When the operator of a hand tube bender lets go, the bent tube tries to turn the toothed wheel back. This hanging lever drops into the teeth and stops it.

Heights below its pivot; distances outward from the pivot's vertical line:
- Pivot: a screw in the frame's side, with a shoulder 10 mm in diameter and 10 mm long and a 16 mm head.
- Frame bars beside the lever: 128 to 153 and 206 to 231 mm.
- Wheel teeth: 174 to 186 mm, with steep flanks from 30.5 to 36 mm out.
- Guide plate: 231 to 243 mm, with a slot 20.9 mm wide beside the frame.
- Springback presses the lever toward the frame with up to 8.7 kN. The screw must not carry this.
- Teeth moving forward come from the frame's side and must lift the lever out.
- The hand parks it from below the guide, 11 mm sideways, behind a lip sloped at 30 degrees.
- A spring pulls on an M6 post under the guide, 42 mm out.
- Dry workshop, 500 a year.

The lever works as a short beam: a tooth presses it against both frame bars, 53.6 mm apart, so the pivot screw is spared. The moment is 8.7 kN x 53.6 mm / 4 = 117 N m. On the 27.8 x 20 mm left beside the bevel that is about 63 N/mm². The tooth's contact is harder, at 8,700 / (12 x 5.7) = 127 N/mm², so the lever is 42CrMo4, hardened where it meets the teeth.

It is laser-cut from 20 mm plate. The guide's slot leaves 0.9 mm of play, but rolled plate can be 1 mm over, so thick plate is first ground to 20 mm. At the teeth, the front edge is milled on the side nearest the frame to a 30 degree bevel, 15 mm wide. This lifts the lever 8.7 mm, more than its 5.7 mm of engagement. A second bevel fits the parking lip.

The eye is thinned to 8.5 mm and has a 10.5 mm hole. Rocking 2.6 degrees then uses 0.4 of the 0.5 mm play; at the full 20 mm it would jam. Below the guide a tail 22 mm wide and 90 mm long gives the hand a grip.

CAD program (CadQuery, mm):

```python
"""Holding lever. Above and between its bevels it stays square, and bears there on both frame bars."""

from math import cos, radians, sin, tan
import cadquery as cq

BAR = 25
SLAB = 20
PLATE = 12
PLAY = 0.3
EDGE = 0.5
M6 = 6
CORE = {M6: 5}
WHEEL_RING = 5
THIN_RING = 3
WHEEL_PLAY, HUB_PLAY = 0.6, 1  # end play
FRAME_POST_H = 115
Z_LOWER_BAR = 803
Z_LOWER_ROCKER = Z_LOWER_BAR + BAR + THIN_RING
Z_WHEEL = Z_LOWER_ROCKER + PLATE + WHEEL_RING
Z_TABLE = Z_WHEEL + PLATE
Z_UPPER_ROCKER = Z_TABLE + WHEEL_RING + WHEEL_PLAY
Z_UPPER_BAR = Z_UPPER_ROCKER + PLATE + THIN_RING + HUB_PLAY
Z_BED = Z_UPPER_BAR + BAR
Z_TOP_BAR = Z_BED + FRAME_POST_H
FAR = 30
SEAT_R = 448
STUD_R = 340
SPRING_SPAN = SEAT_R - STUD_R
HOLD_PIVOT, HOLD_EYE, HOLD_TAIL = 415, 12, Z_LOWER_BAR - PLATE
HOLD_EDGE, HOLD_BACK, HOLD_KNEE = 445.5, 482, 938
HOLD_T = SLAB  # it sets where the wheel is held
HOLD_GRIP = (470, 492, 90)  # edges and length of the tail that the hand takes
HOLD_WEB, HOLD_RECESS_D = 8.5, 18  # the eye is thinned, so that it can rock on its screw
BEVEL_W, BEVEL_ANGLE = 15, 30  # the teeth lift the lever by this bevel up to a friction of 0.57
BEVEL_DEPTH = BEVEL_W * tan(radians(BEVEL_ANGLE))
BEVELS = [(Z_WHEEL - 3, Z_TABLE + 3), (HOLD_TAIL, Z_LOWER_BAR)]  # at the teeth, and at the parking notch
SHOULDER = (10, 10)  # ISO 7379
X_HOLD, Z_HOLD = FAR + 2 * PLAY, Z_TOP_BAR + BAR / 2
HOLD_STUD = (X_HOLD + HOLD_T / 2, 349)
TAIL_STUD, TAIL_THREAD = (HOLD_STUD[1] + SPRING_SPAN - HOLD_PIVOT, HOLD_TAIL - Z_HOLD, HOLD_T / 2), 13


def polar(r, angle):
    return r * cos(radians(angle)), r * sin(radians(angle))


def run_out(d):
    """How much deeper than its thread a blind hole is drilled."""
    return 2 * (d - CORE[d])


def blind_thread(d, depth, origin):
    """A threaded hole that runs from its origin along +y."""
    r, floor = CORE[d] / 2, depth + run_out(d)
    return (
        cq.Workplane("XY", origin=origin)
        .polyline([(0, floor + 0.36 * r), (r, floor), (r, depth), (d / 2, depth), (d / 2, 0), (0, 0)])
        .close()
        .revolve(360, (0, 0), (0, 1))
    )


def holding_lever_blank():
    """Drawn flat about its pivot: x outward, y up."""
    edge, back, knee, tail = HOLD_EDGE - HOLD_PIVOT, HOLD_BACK - HOLD_PIVOT, HOLD_KNEE - Z_HOLD, HOLD_TAIL - Z_HOLD
    near, far, end = HOLD_GRIP[0] - HOLD_PIVOT, HOLD_GRIP[1] - HOLD_PIVOT, tail - HOLD_GRIP[2]
    grip = [(near, tail, 5), (near, end, 10), (far, end, 10), (far, tail - 30, 20), (back, tail - 10, 10)]
    corners = [(edge, knee, 50), (edge, tail, 1), *grip, (back, knee, 80)]  # x, y, radius
    lever = (
        cq.Workplane("XY")
        .polyline([polar(HOLD_EYE, 204), *[c[:2] for c in corners], polar(HOLD_EYE, 29)])
        .threePointArc(polar(HOLD_EYE, (29 + 204) / 2), polar(HOLD_EYE, 204))
        .close()
        .extrude(HOLD_T)
    )
    for x, y, r in corners:
        lever = lever.edges("|Z").edges(cq.selectors.NearestToPointSelector((x, y, HOLD_T / 2))).fillet(r)
    return lever


lane = HOLD_EDGE - HOLD_PIVOT - 1
lever = (
    holding_lever_blank()
    .faces(">Z")
    .workplane(origin=(0, 0, HOLD_T))
    .cboreHole(SHOULDER[0] + EDGE, HOLD_RECESS_D, HOLD_T - HOLD_WEB)
)
for low, high in BEVELS:
    width = 2 * (BEVEL_DEPTH + 1)
    bevel = (
        cq.Workplane("XY", origin=(lane, (low + high) / 2 - Z_HOLD, 0))
        .slot2D(high - low + width, width, 90)
        .extrude(BEVEL_W + 1, taper=BEVEL_ANGLE)
    )
    lever = lever.cut(bevel)
lever = lever.cut(blind_thread(M6, TAIL_THREAD, TAIL_STUD))

result = lever
```
